One station of a stamping die sets the head of a flat lever down by 6 mm. Design the lower forming tool; one is needed this year. Positions are from the station's datum, heights from the die plate.

- The sheet is mild steel, 1.5 mm thick, and its underside lies at height 35 before forming.
- The step runs parallel to x. It begins at y 55 and falls toward +y on a ramp of 30°.
- The punch above has a 4.5 mm radius at the top of the ramp and 3 mm at its foot. Shut, it stands one sheet thickness from the lower tool.
- The load stays below what would shear 90 mm of sheet: 90 × 1.5 × 320 = 43 kN.
- A 12 mm pilot comes down at (38, 42).
- Room: x −4 to 129, y −127 to 127. Below y 12 the next tool reaches to x 18.
- The sheet slides on the tool at every stroke, at least 80,000 times between services.

The sheet slides over the step at every stroke, so the tool is D2, hardened to 58 HRC.

The step has the same section all the way across in x. A wire can therefore cut it in one setting after hardening, and no distortion is left in it. The first cut leaves a rough, brittle skin, which would score the sheet. Skim cuts take it off, and the step is then polished in y, the way the sheet slides. The outline and the fitting holes are wire cut as well.

The two levels are 35 and 29 mm high. The ramp's upper edge has a radius of 3 mm, the inside of the first bend. At the foot the radius is 3 + 1.5 = 4.5 mm, the outside of the second. With the punch's 4.5 and 3, the gap is one sheet thickness all along the ramp.

A leg, 49 mm wide, runs forward to y −45 and carries the flat part of the lever. The pilot passes through a 12.2 mm hole.

Both M8 screws sit in counterbores 16 mm deep from the upper level. Their heads then lie 2 mm below even the lowered face, and one screw length serves both.

The part in FreeCAD (millimetres):

```python
"""Joggle steel."""

import math

import FreeCAD as App
import Part
from FreeCAD import Vector

PRESS_FIT = 0.02
STRIP_T = 1.5
PITCH = 108
CLEARANCE = 0.1  # a side, 6.7% of the strip
CENTRE_PILOT = (38, 42)
JOGGLE_Y = 55
JOGGLE_DROP = 6
JOGGLE_ANGLE = 30
JOGGLE_R = 3
DIE_T = 35
PLATE_Y = 228

# M8 screws, 8 mm dowels
outline = [(14, 24), (55, 24), (55, -45), (104, -45), (104, 126), (14, 126)]
screws = [(78, -25), (28, 88)]
dowels = [(78, 15), (90, 114)]
INNER_CORNER_R = 6

METRIC = {8: (1.25, 9, 13, 6, 15)}
SINK = 2  # heads lie so far under the face
SEAT_R = 0.75
FORM_SCREW_DEPTH = 8 + SINK + JOGGLE_DROP


def prism(points, direction):
    return Part.Face(Part.makePolygon(points + points[:1])).extrude(direction)


def bores(places, d, z0, z1):
    return [Part.makeCylinder(d / 2, z1 - z0, Vector(x, y, z0)) for x, y in places]


def seats(places, d, face, floor):
    cutters = []
    for seat in bores(places, d, floor, face):
        rim = [e for e in seat.Edges if abs(e.CenterOfMass.z - floor) < 0.01]
        cutters.append(seat.makeFillet(SEAT_R, rim))
    return cutters


def joggle_waste(level):
    """What the joggle takes from a lower steel whose face is at level."""
    first, second = JOGGLE_R, JOGGLE_R + STRIP_T
    y0 = JOGGLE_Y + first * math.tan(math.radians(JOGGLE_ANGLE / 2))
    y1 = y0 + JOGGLE_DROP / math.tan(math.radians(JOGGLE_ANGLE))
    low, far = level - JOGGLE_DROP, level + DIE_T
    section = [(-PLATE_Y, level), (y0, level), (y1, low), (PLATE_Y, low), (PLATE_Y, far), (-PLATE_Y, far)]
    waste = prism([Vector(0, y, z) for y, z in section], Vector(PITCH, 0, 0))
    for y, z, r in [(y0, level, first), (y1, low, second)]:
        bend = [e for e in waste.Edges
                if abs(e.CenterOfMass.y - y) < 0.01 and abs(e.CenterOfMass.z - z) < 0.01]
        waste = waste.makeFillet(r, bend)
    return waste


block = prism([Vector(x, y, 0) for x, y in outline], Vector(0, 0, DIE_T))
inner_corner = [e for e in block.Edges
                if abs(e.CenterOfMass.x - 55) < 0.01 and abs(e.CenterOfMass.y - 24) < 0.01]
block = block.makeFillet(INNER_CORNER_R, inner_corner)

block = block.cut(joggle_waste(DIE_T))

holes = bores([CENTRE_PILOT], 12 + 2 * CLEARANCE, 0, DIE_T)
holes += bores(screws, METRIC[8][1], 0, DIE_T)
holes += seats(screws, METRIC[8][4], DIE_T, DIE_T - FORM_SCREW_DEPTH)
holes += bores(dowels, 8 + PRESS_FIT, 0, DIE_T)
for hole in holes:
    block = block.cut(hole)

result = block
Part.show(result)
```
